We need 50,000 locks a year for a ball socket on overhead lines. The lock keeps the ball from sinking to the entrance when the string goes slack; it carries no line tension.

It works through a round hole, 9.13 mm after galvanising (9.3 if the zinc wears off). Measure inward from the hole's outer rim. The wall is 4.5 mm thick on one side, where a pocket extends 14 mm from the hole's axis, and 6.7 mm on the other. The ball's centre is at 23.8 mm, its radius 16.65, and the socket's open face at 45.8. The rim sits in a recess 17.3 mm across and 2.2 deep.

Along the ball's axis the lock must be at least 5.5 mm thick; the floor is 5 mm below the hole's axis. Withdrawn, it clears the ball yet stays on the fitting. A stick with a 6 mm hook releases it at 50 to 500 N. It lives outdoors for 30 years.

One folded wire can be spring, lock and both stops. Half-hard stainless 304 suits it: the zinc on a plated wire would scrape off in the hole, and soft wire would stay partly shut.

The wire is flat, 6 x 2.1 mm, with its width along the ball's axis. The straight leg slides on the thicker wall. The other leg has a hump, 8.9 mm over both legs where only 7.9 fits, so the legs close by 1.0 mm. That stresses the head's bend to roughly 760 MPa, about the wire's yield; thicker wire would exceed it.

A notch between head and hump clamps the 4.5 mm wall. The 12 mm head leaves a 7.8 mm loop for the hook.

Locked, the legs reach about 40 mm in, almost right across under the ball. The humped leg ends in a prong, bent over after fitting. Drawn against the pocket's end, it stops 6.6 mm inside the rim, short of the ball at 7.15. A 3 degree splay holds the key there by friction.

CAD program (build123d, mm):

```python
"""Key. The origin is the centre of the head, and the legs point to -Y. The prong is bent over after fitting."""

from math import acos, degrees, radians, sin, sqrt
from build123d import *

ZINC = 0.086  # on every face of the body
HOLE_D = 9.3
WIRE_W, WIRE_T, WIRE_R = 6, 2.1, 1
HEAD_D, BEND_R = 12, 3.2
THROAT_DEPTH = 0.5  # locked, the socket's wall is clamped in this notch between head and hump
FLANK_R, RAMP_R = 8, 6  # a bent hump, longer than a coined one: its flank draws the head home, its ramp leads in
HUMP_SQUEEZE = 1  # the legs spring together by this much as the hump passes the hole
SPLAY = 3  # keeps the legs sprung against the hole over the whole stroke
LEG_L, PLAIN_L = 41, 44.5  # centre of the head to the prong's bend, and to the end of the plain leg
PRONG_ANGLE, PRONG_L = 90, 5  # far wider than the hole even with the legs shut
HEAD_R = (HEAD_D - WIRE_T) / 2
PASS_W = 2 * (sqrt((HOLE_D / 2 - ZINC - WIRE_R) ** 2 - (WIRE_W / 2 - WIRE_R) ** 2) + WIRE_R)  # the width of key that fills the galvanised hole


def jog(step, first, second):
    """Two opposite bends, of these radii, that carry a leg outward by step."""
    angle = degrees(acos(1 - abs(step) / (first + second))) * (1 if step > 0 else -1)
    return [(angle, first), (-angle, second)]


def span(bends):
    """Length that such bends take up along the key."""
    return sum(radius * sin(radians(abs(angle))) for angle, radius in bends)


THROAT = jog(PASS_W - THROAT_DEPTH - HEAD_D, HEAD_R, BEND_R)
FLANK, RAMP = jog(THROAT_DEPTH + HUMP_SQUEEZE, BEND_R, FLANK_R), jog(-HUMP_SQUEEZE, RAMP_R, BEND_R)


def key_legs(fitted):
    """The plain and the humped leg, each from the top of the head: bends (angle outward, radius) and straight lengths."""
    hump = THROAT + FLANK + RAMP
    shank = LEG_L - span(hump)
    end = [shank, (PRONG_ANGLE, BEND_R), PRONG_L] if fitted else [shank + radians(PRONG_ANGLE) * BEND_R + PRONG_L]
    return [[(-90, HEAD_R), PLAIN_L], [(-90, HEAD_R), *hump, (SPLAY, BEND_R), *end]]


fitted = True

with BuildPart() as key:
    for side, moves in zip((1, -1), key_legs(fitted)):
        with BuildLine() as path:
            at, way = Vector(0, HEAD_R), Vector(side, 0)
            for move in moves:
                run = JernArc(at, way, move[1], side * move[0]) if isinstance(move, tuple) else Line(at, at + way * move)
                at, way = run @ 1, run % 1
        with BuildSketch(Plane.YZ):
            with Locations((HEAD_R, 0)):
                RectangleRounded(WIRE_T, WIRE_W, WIRE_R)
        sweep(path=path.wire())

result = key.part
```
